The drive wheels of a small indoor robot sit on a sprung cradle that swings 4 degrees either way. Two of these parts, one at each side, hold the cradle's hinge to the steel chassis plate.

- Hinge axis: level, 14 mm above the plate.
- Hinge pin: an ISO 7379 shoulder screw, 8 × 10, with an M6 thread. The thread is 11 mm long, and its first 2.6 mm is an undercut.
- The cradle's arm turns on the shoulder, beside the part. Its eye has a radius of 11 mm.
- The two hinge axes must line up, or the cradle binds.
- Worst load: 260 N along the axis on one part, when the robot skids sideways.
- We need 100 a year.

The thread sets the thickness. The screw's first 2.6 mm has no thread, so an 8 mm plate leaves 5.4 mm engaged; a 6 mm plate would leave only 3.4.

The outline is an eye of 11 mm radius on a foot 36 mm long, laser cut from S235 and welded upright on the chassis plate. The side load of 260 N acts 14 mm up and gives 3.6 N m at the foot. With a section modulus of 36 × 8² / 6 = 384 mm³ that is under 10 MPa, so strength isn't the limit.

Alignment matters more. Welding pulls parts about, so the M6 holes are drilled and tapped in line only after both lugs are welded. The outline is symmetrical, and one piece serves both sides. It is powder coated with the frame.

The part in FreeCAD (millimetres):

```python
"""Pivot lug, drawn lying flat: the hinge axis is the z axis, and the foot meets the chassis plate at y = -14.

FLOOR_Z (the chassis plate's underside) and PIVOT_Z (the hinge axis) are heights above the ground.
"""

import FreeCAD as App
import Part
from FreeCAD import Vector

FLOOR_Z = 26
FLOOR_T = 4
FLOOR_TOP = FLOOR_Z + FLOOR_T
PIVOT_Z = 44
PIVOT_LUG_T = 8
PIVOT_LUG_L = 36
EYE_R = 11


def mirrored(half):
    return [*half, *[(-p[0], *p[1:]) for p in reversed(half)]]


def pivot_lug_outline():
    foot = FLOOR_TOP - PIVOT_Z
    points = [Vector(x, y, 0) for x, y in mirrored([(EYE_R, 0), (PIVOT_LUG_L / 2, foot)])]
    sides = Part.makePolygon(points)
    eye = Part.Arc(points[-1], Vector(0, EYE_R, 0), points[0]).toShape()
    return Part.Face(Part.Wire([*sides.Edges, eye]))


lug = pivot_lug_outline().extrude(Vector(0, 0, PIVOT_LUG_T))
lug = lug.cut(Part.makeCylinder(6 / 2, PIVOT_LUG_T))

result = lug
Part.show(result)
```
